Each shell of a grapple hangs on its hinge pin by plates on a spine tube. This is the plate at either end of the pin.

Datum: the pin's axis; x outward, y up. The pin measures 34.92 mm; at the disc spring's end its full diameter stops 2 mm short of the arm's outer face. The tube, 70 mm outside, is centred at (96, 53). The hinge boss on the body ends 112 mm from the middle of the grapple, and the arm turns 1 mm outside it. The shell's side plate is at 182 mm.

The outer face takes either a disc spring of 63 mm or the pin's flag. It also needs flat room for a catch of 21 mm radius, centred 36 mm from the pin at 25° above x, and for its weld.

Take 46 kN on the pin's bore, in any direction, 150,000 times. It works in grit. One part must serve both ends of both shells: 1,000 a year.

A flat plate without a handed side fits all four places. It is laser-cut from 10 mm S355 and welded to the spine tube.

Round the pin the outline has R38. That leaves (76 - 35) x 10 = 410 mm², so 46 kN gives 112 MPa, and the pressure on the 9 mm of bore between its chamfers is 146 MPa. At the disc spring's end the pin fills only 7.5 mm of the bore, which makes it 175 MPa, half of S355's yield. R38 also carries the whole disc spring, whose radius is 31.5.

Round the tube it has R55, with a hole 0.2 mm larger than the tube all round, so the arm slides on and is welded there. Two straight sides join the rings. The arm is 88 mm wide at the catch, which leaves about 20 mm outside the catch for its bead.

The sides are straight because of the load square to the line from pin to tube. Hollows of R70 would save some plate, but leave a neck 69 mm wide at 57 mm from the pin, and 46 kN would bend it to 46,000 x 57 / (10 x 69² / 6) = 330 MPa, where a laser-cut edge in S355 stands about 300 MPa 150,000 times. With straight sides the arm is 95 mm wide there and sees 175 MPa, and at most about 205 MPa, where the tube's hole begins.

The 35 mm hole is bored in line after the shell is welded, because the heat would pull two finished holes out of line. Chamfers of 0.5 mm lead the pin in.

The model, in OpenSCAD:

```openscad
// Outer arm.

$fn = 180;

PIN_D = 35;
LEAD_IN = 0.5;  // chamfer at seats and spigots
WELD_GAP = 0.2;  // a side, where one plate lies in the cut-out of another; the beads are left off
HUB_R = 38;
TUBE_AT = [96, 53];
TUBE_D = 70;
TUBE_RING_R = 55;
ARM_T = 10;

TUBE_HOLE_R = TUBE_D / 2 + WELD_GAP;
eps = 0.01;

// straight sides, for loads square to the line from pin to tube
module outline() {
    hull() {
        circle(HUB_R);
        translate(TUBE_AT) circle(TUBE_RING_R);
    }
}

// Bores through a plate that lies about z = 0, with a lead-in at each end.
module bore(d, thickness) {
    r = d / 2;
    z = thickness / 2;
    rotate_extrude()
        polygon([
            [0, -z - eps],
            [r + LEAD_IN + eps, -z - eps],
            [r, LEAD_IN - z],
            [r, z - LEAD_IN],
            [r + LEAD_IN + eps, z + eps],
            [0, z + eps]
        ]);
}

difference() {
    linear_extrude(height = ARM_T, center = true)
        difference() {
            outline();
            translate(TUBE_AT) circle(TUBE_HOLE_R);
        }
    bore(PIN_D, ARM_T);
}
```
